We need the sheet from which a six-pole servo motor's stator core is stacked. It carries the magnetic flux and holds the winding.

The stack is shrunk into an aluminium housing bored to 165 mm. The housing can be heated to 180 °C for this, and must still grip at 100 °C. Inside turns a rotor 103.5 mm across, at up to 3,000 rpm, whose magnets give about 0.3 T at the bore and cover nine tenths of each pole.

The winding has 36 coil sides, evenly spaced. Each is 72 wires of 1.12 mm, in an insulating liner 0.25 mm thick. The wires go in from the bore, and a round-nosed wedge 0.35 mm thick closes the slot behind them. Stacking and shrinking jigs need a way to keep the sheets in line from outside.

Peak torque on the stack is 80 N m. Make 960,000 a year.

The flux alternates at 3,000/60 × 3 = 150 Hz, for which 0.5 mm M400-50A is thin enough. At 960,000 a year the sheet comes from a progressive die.

The outside is 165.25 mm, 0.25 over the housing's bore. At 100 °C aluminium outgrows steel by about 0.15 mm on this diameter, so 0.1 mm of grip is left. The bore of 105 mm leaves 0.75 mm to the rotor.

The field is weak, so iron gives way to copper. The teeth are parallel and 2.8 mm wide, carrying 0.3 × 9.16/2.78 = 1.0 T. The yoke is 6.8 mm deep and sees about 1.1 T. That leaves slots of about 178 mm², of which the bare copper fills 40 %. Their outer ends are round, so the liner has no corner to crease in.

The slot mouths are 2.6 mm wide, enough for the wires to pass. A notch 3 wide and 1 deep takes the jigs' key. It lies behind a tooth, clear of the yoke's narrowest part over a slot.

The model, in FreeCAD:

```python
"""Stator lamination."""

import math
import FreeCAD as App
import Part
from FreeCAD import Vector

STATOR_D, STATOR_BORE, STATOR_GRIP = 165, 105, 0.25  # shrunk into the housing at 180 C; 0.1 of the grip is left with the housing at 100 C
SHEET = 0.5
STACK_NOTCH, STACK_NOTCH_ANGLE = (1, 3), 95  # behind a tooth: the key of the stacking and shrinking jigs runs in it
SLOTS = 36
SLOT_PITCH = 360 / SLOTS
SLOT_MOUTH, SLOT_START, SLOT_END_AT, SLOT_END_R = 2.6, 53.5, 71, 4.8
FLANK = math.radians(SLOT_PITCH / 2)


def slot_room(start):
    """A slot along +x between parallel teeth, from the radius start outward."""
    r = SLOT_END_R
    x, y = SLOT_END_AT - r * math.sin(FLANK), r * math.cos(FLANK)
    narrow = y - (x - start) * math.tan(FLANK)
    sides = Part.makePolygon([Vector(x, y, 0), Vector(start, narrow, 0), Vector(start, -narrow, 0), Vector(x, -y, 0)])
    end = Part.Arc(Vector(x, -y, 0), Vector(SLOT_END_AT + r, 0, 0), Vector(x, y, 0)).toShape()
    return Part.Face(Part.Wire(sides.Edges + [end]))


r, (deep, wide) = (STATOR_D + STATOR_GRIP) / 2, STACK_NOTCH
origin, axis = Vector(0, 0, 0), Vector(0, 0, 1)

lamination = Part.makeCylinder(r, SHEET).cut(Part.makeCylinder(STATOR_BORE / 2, SHEET))

slot = slot_room(SLOT_START).extrude(Vector(0, 0, SHEET))
mouth = Part.makeBox(4, SLOT_MOUTH, SHEET, Vector(SLOT_START - 2, -SLOT_MOUTH / 2, 0))
slot = slot.fuse(mouth).removeSplitter()
lamination = lamination.cut([slot.rotated(origin, axis, i * SLOT_PITCH) for i in range(SLOTS)])

notch = Part.makeBox(2 * deep, wide, SHEET, Vector(r - deep, -wide / 2, 0))
notch = notch.makeFillet(0.5, [e for e in notch.Edges if e.BoundBox.ZLength > SHEET / 2])
lamination = lamination.cut(notch.rotated(origin, axis, STACK_NOTCH_ANGLE))

result = lamination.removeSplitter()
Part.show(result)
```
